Under a cart's frame, this part gives a drive-axle bearing housing its seat. The datum is the middle of the top face of the housing's foot, which is 270 mm long, 60 wide and 30 thick. Two M16 x 55 bolts come up through the foot, 210 mm apart. Two 10 mm dowels stand 15 mm proud of it, 100 mm apart, and only guide the housing to its bolts. Above, along the foot's length, runs the edge of a 25 mm girder web, which is cut to suit this part's height. The housing pushes up with 15.5 kN and, at full pull, 5 kN lengthwise at 110 mm below the foot's top face. If the wheel slides sideways, this becomes 3 to 28 kN up, depending on the direction, and 19 kN sideways at the same depth. Once the frame is welded, tools reach the seat only from below. The frame can't go on a machine; 240 a year.

The foot needs a flat face and two deep threads, which a 25 mm web can't offer on its edge. I saw the pad from 60 x 30 flat bar in S235, 300 mm long, and weld it under the web.

The thickness follows from the bolts. With 30 mm spent in the foot, 25 mm of each M16 bolt is left to engage, more than one and a half diameters. A 30 mm pad holds all of it. If the wheel slides, the foot tips over its 30 mm half width, and each bolt pulls with up to (19 x 110 / 30 - 3) / 2 = 33 kN, which that length of thread holds.

Welding would pull finished holes out of place. They are drilled and tapped afterwards, from below, through a template. The dowel holes are 10.5 mm for 10 mm dowels: the dowels find the place and the bolts clamp it.

The model, in CadQuery:

```python
"""Bearing pad."""

import cadquery as cq

SIDES = (-1, 1)
PAD_T = 30
DOWEL_SLIP = 10.5
HOUSING_W = 60
FOOT_BOLTS = 210
FOOT_DOWELS = 100
PAD_L = 300


def pair(w):
    return [(s * w / 2, 0) for s in SIDES]


result = (
    cq.Workplane("XY")
    .box(PAD_L, HOUSING_W, PAD_T, centered=(True, True, False))
    .faces(">Z")
    .workplane(origin=(0, 0, PAD_T))
    .pushPoints(pair(FOOT_BOLTS))
    .hole(16)
    .faces(">Z")
    .workplane(origin=(0, 0, PAD_T))
    .pushPoints(pair(FOOT_DOWELS))
    .hole(DOWEL_SLIP)
)
```
